The turning outer half of a hub motor has to hold the tyre, the magnets and the outer bearing in line, since only 0.6 mm separates magnets and stator. Take the joint face with the inner cover as datum. The cover's 134 mm spigot enters 4.5 mm and is held by six M4 screws on a 142 mm circle. The magnet ring, 134 mm outside, lies from 5 to 30 mm. A 6004 bearing (42 x 12 mm) lies from 30 to 42 mm. The still windings, up to 114 mm across, reach to 33 mm. The rubber tyre has a 149 mm bore, with a 154 mm rebate at the cover's end. It carries 420 N, 1,260 N in knocks, and 25 N m. The robots take 200 a year.

Concentricity decides the process. The 134 mm magnet seat and the bearing seat are turned in one chucking, so the 0.6 mm gap does not depend on a second set-up. The bearing seat is 41.98 mm, tight because the outer ring turns under the load.

Aluminium 6061 keeps the wheel light. The tyre seat is 150 mm, which stretches the rubber by 1 mm, and a 154 x 3 mm flange stops it on the cover's side. The stretch alone would not carry 25 N m or keep the tyre from creeping outward, so it is also bonded to its seat. Between magnets and tyre there remain 8 mm of wall, enough for the M4 threads with 2 mm of metal on each side.

At 30 mm depth a 3 mm wide ledge stops the magnet ring, which is bonded into its seat. Inside it a recess goes down to 39 mm and clears the windings by 6 mm, leaving a 5 mm web. A 52 mm boss surrounds the bearing, and a lip with a 36 mm bore holds it from outside. The rim is then anodised with the bearing seat masked, since a layer of 0.01 mm would close it by as much and overtighten the fit.

The model, in build123d:

```python
"""Wheel rim."""

import math
from build123d import *

PITCH = {3: 0.5, 4: 0.7, 5: 0.8, 6: 1.0, 8: 1.25}
RUN_OUT = 3  # pitches of drilled hole under a blind thread
LEAD_IN = 0.5
RIM_FLANGE_D = 154
RIM_FLANGE_W = 3
BEARING_W = 12
BEARING_A = (240, 281)
BEARING_SEAT, BEARING_LIP, BOSS_D = 41.98, 36, 52  # 42 N7 for a turning outer ring in aluminium
ROTOR_OD = 134
RIM_A, RIM_D, RIM_W, RIM_FLOOR, RIM_LEDGE = 251, 150, 44, 5, 128
COVER_PCD = 142
COVER_SCREWS = 6
COVER_THREAD = 8.5
DOWN = (Align.CENTER, Align.CENTER, Align.MAX)


def polar(radius, turns):
    return [(radius * math.cos(math.radians(a)), radius * math.sin(math.radians(a))) for a in turns]


def circle_of(pcd, count, start=0):
    return polar(pcd / 2, [start + 360 * k / count for k in range(count)])


def facing(point, normal, x=None):
    return Plane(point, x_dir=x, z_dir=normal).location


def bore(d, depth):
    Cylinder(d / 2, depth, align=DOWN, mode=Mode.SUBTRACT)


def tapped(d, depth):
    bore(d, depth)
    bore(d - PITCH[d], depth + RUN_OUT * PITCH[d])


def ring(outside, inside, low, high, mode=Mode.ADD):
    with BuildSketch(Plane.XY.offset(low)) as annulus:
        Circle(outside / 2)
        Circle(inside / 2, mode=Mode.SUBTRACT)
    extrude(annulus.sketch, high - low, mode=mode)


def turned(*profiles):
    """Revolves about Z an outside profile of (diameter, z), less an inside one."""
    for profile, mode in zip(profiles, (Mode.ADD, Mode.SUBTRACT)):
        with BuildSketch(Plane.XZ) as half:
            Polygon((0, profile[0][1]), *[(d / 2, z) for d, z in profile], (0, profile[-1][1]), align=None)
        revolve(half.sketch, Axis.Z, mode=mode)


RIM_BOSS = BEARING_A[1] - RIM_A
RIM_OUTSIDE = [(RIM_FLANGE_D - 2 * LEAD_IN, 0), (RIM_FLANGE_D, LEAD_IN), (RIM_FLANGE_D, RIM_FLANGE_W), (RIM_D, RIM_FLANGE_W), (RIM_D, RIM_W - 1), (RIM_D - 2, RIM_W)]
RIM_INSIDE = [(ROTOR_OD + 1, 0), (ROTOR_OD, 1), (ROTOR_OD, RIM_BOSS), (BEARING_SEAT + 2 * LEAD_IN, RIM_BOSS), (BEARING_SEAT, RIM_BOSS + LEAD_IN),
              (BEARING_SEAT, RIM_BOSS + BEARING_W), (BEARING_LIP, RIM_BOSS + BEARING_W), (BEARING_LIP, RIM_W)]

with BuildPart() as rim:
    turned(RIM_OUTSIDE, RIM_INSIDE)
    ring(RIM_LEDGE, BOSS_D, RIM_BOSS, RIM_W - RIM_FLOOR, Mode.SUBTRACT)  # room for the end turns
    with Locations(*[facing((x, y, 0), (0, 0, -1)) for x, y in circle_of(COVER_PCD, COVER_SCREWS)]):
        tapped(4, COVER_THREAD)

result = rim.part
```
